- Link between shoulder (J2) and elbow (J3) of a welding arm, 760 between axes.
- Both reducers' output faces lie in one plane, the datum. J2: pilot Ø160, twelve M12 on Ø112, an 8 mm pin 38 from the axis. J3: pilot Ø112, nine M10 on Ø84, a pin 24 from the axis.
- The housings around the reducers end 6 behind that plane and turn against the link. They are up to Ø252 at J2 and Ø188 at J3. Each has two lugs that meet the link's stop pads 23 behind the plane: 150 from J2 and 118 from J3, for link lugs at −12° and 175° from the line J2–J3.
- Four motor cables, up to 11 mm thick, pass from shoulder to elbow protected from spatter.
- Steel covers close the hubs outside: Ø190 at J2 with four M5 on Ø170, Ø148 at J3 with four M5 on Ø132.
- A 44 mm welding bundle is strapped on outside with clamps, M6, 64 apart.
- Peak torque: 2.7 kN m at J2, 0.89 kN m at J3. Solid stops one degree beyond −100° to 157° and −90° to 80°.
- Our mill takes 1.2 m; 120 a year.

A closed hollow section does both jobs, stiffness and cable duct. I cast it in ductile iron: aluminium would be lighter, but has under half the stiffness and costs more. At mid-length the section is about 134 × 103 with 11 mm walls. J2's peak of 2.7 kN m puts roughly 20 MPa into it.

Twelve M12 screws at 45 kN each hold 12 × 45 × 0.15 × 0.056 = 4.5 kN m by friction, so the pin only clocks the link. They go in from outside through open hubs, which the covers then close, as the hubs open into the cable duct.

The inner face is milled 3 mm clear of the housings, with pilots 3 mm deep. Cables enter and leave by Ø44 ports, 200 and 560 mm above J2. Cast lugs beside each hub carry the stop pads, and two milled bosses outside take the clamps. At 965 mm long the casting still fits the mill.

CAD program (build123d, mm):

```python
"""Lower arm. The origin lies on the J2 axis, 86 from the datum: the reducers' output faces are at y = -86. z points to J3, and the link's outside looks toward -y."""

import math
from bisect import bisect
from collections import namedtuple
from itertools import accumulate
from build123d import *

X, Y, Z = Vector(1, 0, 0), Vector(0, 1, 0), Vector(0, 0, 1)
CUT = Mode.SUBTRACT


def seat(way, x=0, y=0, z=0):
    """A place on a face: its z points out of the face."""
    return Plane((x, y, z), x_dir=Y if abs(way.X) == 1 else X, z_dir=way).location


def ring(on, circle, count, first=0):
    return [on * Rot(0, 0, first + 360 * k / count) * Pos(circle / 2, 0) for k in range(count)]


def spots(on, *points):
    return [on * Pos(*p) for p in points]


def raised(places, height):
    return [p * Pos(0, 0, height) for p in places]


def span(x0, x1, y0, y1, radius=0):
    return [(x0, y0, radius), (x1, y0, radius), (x1, y1, radius), (x0, y1, radius)]


def oblong(width, length, radius=0):
    return span(-width / 2, width / 2, -length / 2, length / 2, radius)


PITCH = {3: 0.5, 4: 0.7, 5: 0.8, 6: 1, 8: 1.25, 10: 1.5, 12: 1.75, 16: 2, 20: 2.5}  # ISO 261, coarse
CORE = {3: 2.5, 4: 3.3, 5: 4.2, 6: 5, 8: 6.8, 10: 8.5, 12: 10.2, 16: 14}  # tap drills
CLEAR = {3: 3.4, 4: 4.5, 5: 5.5, 6: 6.6, 8: 9, 10: 11, 12: 13.5, 16: 17.5}  # ISO 273, medium
DRAFT, STOCK, LEAD = 1.5, 3, 0.5  # castings: draft, machining stock; lead-in chamfers
EDGE = 0.3  # milled edges that a hand meets are broken with a chamfer mill
J2_AT = (185, 0, 531.5)
LOWER_ARM = 760
J4_UP = 220
BASE_D = 360
TURRET_SEAT = 185
BELL = [(0, TURRET_SEAT - 8), (256, TURRET_SEAT - 8), (264, 191), (372, 198), (372, 214), (340, 222), (250, 256), (0, 266)]
LINK_FACE = -83
OUTPUT_FACE = -86
Cyclo = namedtuple("Cyclo", "size barrel seat case depth flange flange_t circle count output out_circle out_count out_screw wall back motor ratio speed grams")
CYCLO = {  # cycloidal reducers and their barrels
    2: Cyclo("125N", 252, -50, 186, 40, 221, 20, 204, 16, 160, 112, 12, 12, 22, 50, "Main", 161, 185, 13900),
    3: Cyclo("42N", 188, -52, 133, 36, 160, 18, 146, 16, 112, 84, 9, 10, 18, 42, "Elbow", 105, 190, 6500),
}
OUTPUT_DOWEL = (8, 30, 12)  # a diamond pin clocks the lower arm on each reducer: diameter, length, depth in the reducer
ARM_MID = -135
ARM_ROWS = [(-122, -122, 122, -178, -92, 4), (20, -120, 121, -180, -90, 4), (140, -90, 98, -186, -88, 3.5), (280, -64, 80, -190, -87, 3), (440, -58, 76, -190, -87, 3), (590, -62, 78, -184, -87, 3), (700, -78, 82, -176, -88, 3.5), (745, -83, 83, -174, -90, 4), (843, -83, 83, -174, -90, 4)]
ARM_ROOM = [(45, -44, 44, -164, -114, 3), (140, -74, 82, -174, -100, 3.2), (280, -53, 69, -179, -98, 3), (440, -47, 65, -179, -98, 3), (590, -51, 67, -173, -98, 3), (660, -52, 60, -167, -102, 3), (725, -32, 32, -160, -110, 3)]
ARM_OUTSIDE = -188
Hub = namedtuple("Hub", "z d pocket cover circle")
HUBS = {2: Hub(0, 204, 138, 190, 170), 3: Hub(LOWER_ARM, 156, 112, 148, 132)}
ARM_PORTS = (200, 560)
PORT_X = 8
PORT_D = 44
ARM_VENTS = [seat(-Y, PORT_X, ARM_OUTSIDE, z) for z in ARM_PORTS]  # opposite the cable ports
STOP_LUGS = {2: (150, -12), 3: (118, 175)}  # on the lower arm: radius, and angle from its line
STOP_LUG = (34, 38, 52)
STOP_ROOT = -98
STOP_PAD_AT = 35
CLAMP_SEATS = [seat(-Y, 14, -194, z) for z in (270, 500)]
CLAMP_HOLES = 64
J4_FRONT = 228
J4_OUTSIDE = (74, 52)
TUBE_REAR = 253
FLANGE_D = 152
PRONG_IN = 50
WRIST_D = 108
WRIST_SIDE = 48
J6_SEAT = 76
TOOL_D = 70
MARK = 3  # a pair of dimples shows each joint's zero, closely enough to count the motor's turns again


def outline(points, plane=Plane.XY):
    """A face through corners (x, y) or (x, y, radius)."""
    ends, corner = [], [Vector(p[0], p[1]) for p in points]
    for k, p in enumerate(points):
        here, radius = corner[k], p[2] if len(p) > 2 else 0
        back, on = (corner[k - 1] - here).normalized(), (corner[(k + 1) % len(corner)] - here).normalized()
        if radius:
            half = math.radians(back.get_angle(on)) / 2
            run, rise = radius / math.tan(half), radius / math.sin(half) - radius
            ends.append((here + back * run, here + (back + on).normalized() * rise, here + on * run))
        else:
            ends.append((here,))
    edges = []
    for this, following in zip(ends, ends[1:] + ends[:1]):
        if len(this) == 3:
            edges.append(Edge.make_three_point_arc(*this))
        if (following[0] - this[-1]).length > 1e-6:
            edges.append(Edge.make_line(this[-1], following[0]))
    face = Face(Wire(edges))
    return plane * (face if face.normal_at().Z > 0 else -face)


def shifted(points, by):
    """The corners of a path, moved square to its legs, to the left; radii follow."""
    corner, out = [Vector(p[0], p[1]) for p in points], []
    for k, p in enumerate(points):
        a, b = (corner[k] - corner[k - 1]).normalized(), (corner[(k + 1) % len(corner)] - corner[k]).normalized()
        left = Z.cross(a + b) / (1 + a.dot(b))
        out.append((p[0] + by * left.X, p[1] + by * left.Y, max(p[2] - by * math.copysign(1, a.cross(b).Z), 1)))
    return out


def turn(profile, on=Location(), mode=Mode.ADD):
    """Revolves a profile of (diameter, z) or (diameter, z, radius) about the z of a place."""
    revolve(on * outline([(p[0] / 2, *p[1:]) for p in profile], Plane.XZ), Plane(on).location.z_axis, mode=mode)


def stepped(start, *steps):
    """The profile of a shaft that begins at z = start: each step is (diameter, z of its end)."""
    points = [(0, start)]
    for d, end in steps:
        points += [(d, points[-1][1]), (d, end)]
    return points + [(0, points[-1][1])]


def block(points, low, high, on=Location(), mode=Mode.ADD, taper=0):
    """Extrudes an outline from z = low to z = high of a place."""
    plane = Plane(on * Pos(0, 0, low))
    extrude(outline(points, plane), abs(high - low), dir=plane.z_dir * math.copysign(1, high - low), taper=taper, mode=mode)


def bore(places, d, depth, above=0, lead=0):
    """Plain holes that go in from faces, with a lead-in where something is fitted."""
    profile = [(0, -depth), (d, -depth), (d, -lead), (d + 2 * lead, 0), (d + 2 * lead, above + 0.1), (0, above + 0.1)] if lead else stepped(-depth, (d, above))
    with Locations(*places):
        add(Solid.revolve(outline([(p[0] / 2, p[1]) for p in profile], Plane.XZ), 360, Axis.Z), mode=CUT)


def tap(places, d, depth):
    """Blind tapped holes: the thread, and under it the tap drill with its point."""
    floor = -depth - 3 * PITCH[d]
    profile = [(0, 0), (d / 2, 0), (d / 2, -depth), (CORE[d] / 2, -depth), (CORE[d] / 2, floor), (0, floor - CORE[d] / 2 / math.tan(math.radians(70)))]
    with Locations(*places):
        add(Solid.revolve(outline(profile, Plane.XZ), 360, Axis.Z), mode=CUT)


def rim_at(piece, on):
    """The outline of the piece's face that lies on a place."""
    plane = Plane(on)
    faces = [face for face in piece.faces().filter_by(plane) if plane.contains(face.center(), 0.001)]
    return min(faces, key=lambda face: (face.center() - on.position).length).outer_wire()


def break_rims(piece, places):
    """Breaks the rims of milled faces."""
    chamfer([edge for on in places for edge in rim_at(piece, on).edges()], EDGE)


def barrel(d, low, high, radius=6):
    """The profile of a cast barrel: widest at the parting, z = 0, with draft to both ends."""
    less = lambda z: d - 2 * abs(z) * math.tan(math.radians(DRAFT))
    return [(0, low), (less(low), low, radius if low else 0), *([(d, 0)] if low < 0 < high else []), (less(high), high, radius if high else 0), (0, high)]


def drafted(points, low, high, on=Location(), mode=Mode.ADD):
    """A cast block: its outline lies on the parting, z = 0, and leans in to both sides."""
    for end in (low, high):
        if end:
            lean = abs(end) * math.tan(math.radians(DRAFT))
            loft([outline(points, Plane(on)), outline(shifted(points, lean), Plane(on * Pos(0, 0, end)))], ruled=True, mode=mode)


def section(x, y0, y1, z0, z1, n, mid, slope):
    """The outline across X at x: y0 to y1 wide at height mid, z0 to z1 high; n is 2 for an ellipse, more for a fuller shape."""
    y, half, edges = (y0 + y1) / 2, (y1 - y0) / 2, []
    for high in (z1 - mid, z0 - mid):
        lean = min(slope * abs(high), 0.6 * half)
        turns = [k * math.pi / 400 for k in range(401)]
        rise = [abs(math.sin(t)) ** (2 / n) if 0 < k < 400 else 0 for k, t in enumerate(turns)]
        fine = [Vector(x, y + (half - lean * r) * math.copysign(abs(math.cos(t)) ** (2 / n), math.cos(t)), mid + high * r) for t, r in zip(turns, rise)]
        run = [0, *accumulate((b - a).length for a, b in zip(fine, fine[1:]))]
        marks = [(bisect(run, s := run[-1] * k / 12) - 1, s) for k in range(1, 12)]
        points = [fine[0], *(fine[i] + (fine[i + 1] - fine[i]) * ((s - run[i]) / (run[i + 1] - run[i])) for i, s in marks), fine[-1]]
        ways = [Vector(0, -lean, way * high).normalized() * (run[-1] / 12) for way in (1, -1)]
        edges.append(Edge.make_spline(points, ways, parameters=list(range(13)), scale=False))
    return Wire(edges)


def rounded(last, depth, how):
    """Rows that close an end over depth: a "dome", or a barrel about "z"."""
    x, y0, y1, z0, z1, n, mid = last
    y, out = (y0 + y1) / 2, []
    for f in (0.12, 0.2, 0.3, 0.4, 0.5, 0.6, 0.7, 0.8, 0.87, 0.93, 0.97, 0.99, 1):
        high = f if how == "dome" else 1 - (1 - f) ** 4 * 1.3
        out.append((x + depth * (1 - math.sqrt(1 - f * f)), y + (y0 - y) * f, y + (y1 - y) * f, mid + (z0 - mid) * high, mid + (z1 - mid) * high, n, mid))
    return out


def even(rows):
    """Rows at even steps, on curves that pass through the given ones and never overshoot them."""
    steps = [math.hypot(b[0] - a[0], max(abs(v - u) for u, v in zip(a[1:5], b[1:5]))) for a, b in zip(rows, rows[1:])]
    rates = [[(v - u) / h for u, v in zip(a, b)] for a, b, h in zip(rows, rows[1:], steps)]
    slopes = [rates[0], *([2 * p * q / (p + q) if p * q > 0 else 0 for p, q in zip(a, b)] for a, b in zip(rates, rates[1:])), rates[-1]]
    out, count = [], min(max(round(sum(steps) / 20), 14), 40)
    for i in range(count):
        s, k = i * sum(steps) / (count - 1), 0
        while k < len(steps) - 1 and s > steps[k]:
            s, k = s - steps[k], k + 1
        t, h = s / steps[k], steps[k]
        out.append([(1 + 2 * t) * (1 - t) ** 2 * a + t * (1 - t) ** 2 * h * p + t * t * (3 - 2 * t) * b + t * t * (t - 1) * h * q for a, b, p, q in zip(rows[k], rows[k + 1], slopes[k], slopes[k + 1])])
    return out


def sculpted(rows, plane, mid=0, start=None, end=None):
    """A smooth, drafted solid along the plane's x through rows (x, y0, y1, z0, z1, n); start and end are (depth, shape)."""
    rows = [(*r[:6], mid) for r in rows]
    if start:
        rows = rounded(rows[0], *start) + rows[1:]
    if end:
        rows = rows[:-1] + rounded(rows[-1], -end[0], end[1])[::-1]
    rows = even(rows)
    near = [(rows[max(k - 1, 0)], rows[min(k + 1, len(rows) - 1)]) for k in range(len(rows))]
    steep = [min(math.hypot(1, max(abs(b[1] - a[1]), abs(b[2] - a[2])) / (b[0] - a[0])), 4) for a, b in near]
    return Solid.make_loft([plane * section(*r, math.tan(math.radians(DRAFT)) * s) for r, s in zip(rows, steep)])


def barrel_seat(joint, way=-Y, y=0):
    """A place on the axis of J2 in the turret, or of J3 in the elbow."""
    x, _, z = J2_AT if joint == 2 else (0, 0, 0)
    return seat(way, x, y, z)


def hub_seat(joint, way, y):
    return seat(way, 0, y, HUBS[joint].z)


def output_screws(joint):
    return ring(hub_seat(joint, -Y, OUTPUT_FACE), CYCLO[joint].out_circle, CYCLO[joint].out_count)


def hub_screws(joint):
    return ring(hub_seat(joint, -Y, ARM_OUTSIDE), HUBS[joint].circle, 4, 45)


def output_dowel(joint):
    return hub_seat(joint, -Y, OUTPUT_FACE) * Pos(CYCLO[joint].out_circle / 2 - 18, 0)


def stop_lug(joint):
    """The root of the lower arm's lug: x points away from the joint, and the lug stands toward -z."""
    radius, angle = STOP_LUGS[joint]
    return hub_seat(joint, -Y, STOP_ROOT) * Rot(0, 0, 90 - angle) * Pos(radius, 0)


def stop_pads():
    return [stop_lug(joint) * Pos(0, side * STOP_LUG[1] / 2) * Rot(-side * DRAFT, 0, 0) * seat(Y * side, z=-STOP_PAD_AT) for joint in HUBS for side in (-1, 1)]


def zero_marks(piece):
    lean = math.tan(math.radians(DRAFT))
    beside_lug = lambda joint: barrel_seat(joint, y=-38) * Rot(0, 0, 90 - STOP_LUGS[joint][1]) * seat(X, CYCLO[joint].barrel / 2 - 38 * lean)
    return {
        "Base": [seat(Y, 0, BASE_D / 2 - 186 * lean, 183)],
        "Turret": [seat(Y, 0, BELL[3][0] / 2, 206), beside_lug(2)],
        "Lower arm": [stop_lug(joint) * seat(-Z, -10, 0, -STOP_LUG[2]) for joint in HUBS],
        "Elbow housing": [beside_lug(3), seat(Z, J4_FRONT - 7, 0, J4_UP + J4_OUTSIDE[0])],
        "Forearm": [seat(Z, TUBE_REAR + 9, 0, FLANGE_D / 2)],
        "Wrist fork": [seat(X, 63.5, PRONG_IN + 4)],
        "Wrist body": [seat(Y, J6_SEAT - 6, WRIST_SIDE), seat(Z, J6_SEAT - 20, 0, WRIST_D / 2)],
        "Tool flange": [seat(Y, 0, TOOL_D / 2, -9.5)],
    }[piece]


def dimples(piece):
    bore(zero_marks(piece), MARK, 2, 2)


def clamp_screws(seats=CLAMP_SEATS):
    return [p for on in seats for p in spots(on, (-CLAMP_HOLES / 2, 0), (CLAMP_HOLES / 2, 0))]


def lower_arm_form():
    with BuildPart() as form:
        add(sculpted(ARM_ROWS, Plane.ZX, ARM_MID, (122, "z"), (83, "z")))
        for joint, hub in HUBS.items():
            turn(barrel(hub.d, ARM_OUTSIDE - STOCK - ARM_MID, LINK_FACE + STOCK - ARM_MID, 3), hub_seat(joint, Y, ARM_MID))
            drafted(oblong(*STOP_LUG[:2], 2), -STOP_LUG[2], 0, stop_lug(joint))
        for on in CLAMP_SEATS:
            drafted(oblong(CLAMP_HOLES + 22, 32, 12), 0, 24 + STOCK, on * Pos(0, 0, -24))
    return form.part


def lower_arm_cores():
    with BuildPart() as core:
        add(sculpted(ARM_ROOM, Plane.ZX, ARM_MID))
        for joint, hub in HUBS.items():
            floor = CYCLO[joint].wall + STOCK
            turn([(0, floor), (hub.pocket, floor, 5), (hub.pocket, 95), (hub.pocket - 3, 135), (0, 135)], hub_seat(joint, -Y, OUTPUT_FACE))
        for z in ARM_PORTS:
            turn(barrel(PORT_D, 0, 55, 0), seat(Y, PORT_X, ARM_MID + 20, z))
        bore(clamp_screws(), 18, 22)
    return [core.part]


with BuildPart() as arm:
    add(lower_arm_form())
    add(lower_arm_cores(), mode=CUT)
    for joint, hub in HUBS.items():
        c = CYCLO[joint]
        bore([hub_seat(joint, Y, LINK_FACE)], hub.d + 4, 0, 10)
        bore([hub_seat(joint, Y, LINK_FACE)], c.output, LINK_FACE - OUTPUT_FACE, lead=LEAD)
        bore([hub_seat(joint, -Y, ARM_OUTSIDE)], hub.d + 6, 0, 10)
        bore(raised([hub_seat(joint, -Y, OUTPUT_FACE)], c.wall), hub.pocket - 4, 0, 10)
        bore(output_screws(joint), CLEAR[c.out_screw], 0, c.wall)
        bore([output_dowel(joint)], OUTPUT_DOWEL[0], 0, c.wall)
        tap(hub_screws(joint), 5, 10)
        break_rims(arm, [hub_seat(joint, Y, LINK_FACE), hub_seat(joint, -Y, ARM_OUTSIDE)])
    tap(stop_pads(), 8, 10)
    dimples("Lower arm")
    for on in CLAMP_SEATS:
        block(oblong(120, 60), 0, 10, on, CUT)
    break_rims(arm, CLAMP_SEATS)
    tap(clamp_screws(), 6, 12)
    bore(ARM_VENTS, CLEAR[6], 20, 10)

result = arm.part
```
